A camera head hangs and turns on this shaft under a tunnel robot. Heights are from the lower face of the lower bearing.

- Two bearings 25 × 42 × 9 at 0 to 9 and 13 to 22 mm, spacers between and above.
- A keyed gear of 25 mm bore at 24 to 40 mm, then an M25 × 1.5 nut, 9 mm high. The nut clamps the whole stack.
- A lip seal for 30 mm, at −7.5 to −0.5 mm.
- The head's keyed neck, 25 mm bore, at −46 to −10 mm; two M5 cross screws at −17 mm.
- A 12.5 mm slip ring enters from the top. Its leads end in a socket in the bottom end: 15 mm body with two flats, 23 mm long, held by two M4 screws at −26.5 mm.

Keys are 5 × 5 × 12. Torque is 2.5 N m; a buffer hit puts 250 N sideways at −132 mm. The lower end is in damp air. 100 a year.

Damp air and a rubber lip on the same surface call for stainless, so I turn it from 303. Both bearing seats and the seal's track are cut in one chucking, to run true to each other.

A 30 mm collar does two jobs: its upper face is the shoulder that the nut clamps against, and its outside is the seal's track. Above it the seats are 25.005 mm for a light press. The neck's end is 24.97 mm, so the head slides on.

The 15 mm bore passes slip ring and leads. At the bottom it opens to 15.2 mm for 25 mm to take the socket. Both keyseats lie on the same side, which fixes the head's direction to the gear.

The weakest place is at the M5 cross threads: 250 N × 115 mm = 29 N m on about 930 mm³ gives 31 MPa.

The model, in CadQuery:

```python
"""Pan shaft. Both keys lie on +x; the leads run down its bore to the socket in its end.

z points up, and the lower face of the lower bearing, from which the brief measures, is at z = -122 (PAN_LOWER_Z)."""

import math
import cadquery as cq

GEAR_FACE = 10
SHAFT_D, SHAFT_BORE, SHAFT_COLLAR, SHAFT_KEY, GEAR_KEY_AT = 25, 15, 30, (5, 12, 3, 2.3), -4
PAN_GEAR_Z = -87
PAN_LOWER_Z = -122
PAN_SHAFT_TOP = -73
COUPLING_SEAT, COUPLING_SCREW_Z = (15.2, 25), 19.5  # the socket lies in the shaft's end, with a set screw on each flat, over its solid back
TILT_Z = -254
NECK_H = 36
NECK_KEY_Z = 13
NECK_SCREW_Z = 29
HEAD_TOP = 86
SLIP_FIT = 0.03
LEAD_IN = 0.5
SHAFT_GRIP = 0.005


def chamfered(profile):
    """The corners (diameter, z) of a turned outline; a third number chamfers that corner."""
    points = []
    for k, (d, z, *size) in enumerate(profile):
        for near in (profile[k - 1], profile[(k + 1) % len(profile)]) if size else ():
            share = size[0] / math.hypot((near[0] - d) / 2, near[1] - z)
            points.append((d + (near[0] - d) * share, z + (near[1] - z) * share))
        points += [] if size else [(d, z)]
    return points


def keyseat(key, shaft, z):
    """A closed keyway on the +x side of a shaft, DIN 6885 form A."""
    width, length, deep, _ = key
    return cq.Workplane("YZ", origin=(shaft / 2 - deep, 0, z)).slot2D(length, width, 90).extrude(width)


def cross_hole(diameter, z):
    return cq.Workplane("XZ", origin=(0, 0, z)).circle(diameter / 2).extrude(SHAFT_COLLAR, both=True)


NECK_Z = TILT_Z + HEAD_TOP
PAN_WHEEL_TOP = PAN_GEAR_Z + GEAR_FACE / 2
SHAFT_SEAT = SHAFT_D + SHAFT_GRIP
SHAFT_END = SHAFT_D - SLIP_FIT
PAN_SHAFT = [
    (COUPLING_SEAT[0], NECK_Z, LEAD_IN), (SHAFT_END, NECK_Z, LEAD_IN), (SHAFT_END, NECK_Z + NECK_H), (SHAFT_COLLAR, NECK_Z + NECK_H, LEAD_IN), (SHAFT_COLLAR, PAN_LOWER_Z, LEAD_IN),
    (SHAFT_SEAT, PAN_LOWER_Z), (SHAFT_SEAT, PAN_WHEEL_TOP - 1.5), (SHAFT_D, PAN_WHEEL_TOP), (SHAFT_D, PAN_SHAFT_TOP, 1), (SHAFT_BORE, PAN_SHAFT_TOP, LEAD_IN),
    (SHAFT_BORE, NECK_Z + COUPLING_SEAT[1] + 1), (COUPLING_SEAT[0], NECK_Z + COUPLING_SEAT[1])]
PAN_RELIEF = (22.7, PAN_WHEEL_TOP - 2, 3.15)  # diameter, start and width of the M25 x 1.5 thread's relief

relief = (
    cq.Workplane("XY", origin=(0, 0, PAN_RELIEF[1]))
    .circle(SHAFT_D)
    .circle(PAN_RELIEF[0] / 2)
    .extrude(PAN_RELIEF[2])
)

result = (
    cq.Workplane("XZ")
    .polyline([(d / 2, z) for d, z in chamfered(PAN_SHAFT)])
    .close()
    .revolve(360, (0, 0, 0), (0, 1, 0))
    .cut(relief)
    .cut(keyseat(SHAFT_KEY, SHAFT_D, PAN_GEAR_Z + GEAR_KEY_AT))
    .cut(keyseat(SHAFT_KEY, SHAFT_D, NECK_Z + NECK_KEY_Z))
    .cut(cross_hole(5, NECK_Z + NECK_SCREW_Z))
    .cut(cross_hole(4, NECK_Z + COUPLING_SCREW_Z))
)
```
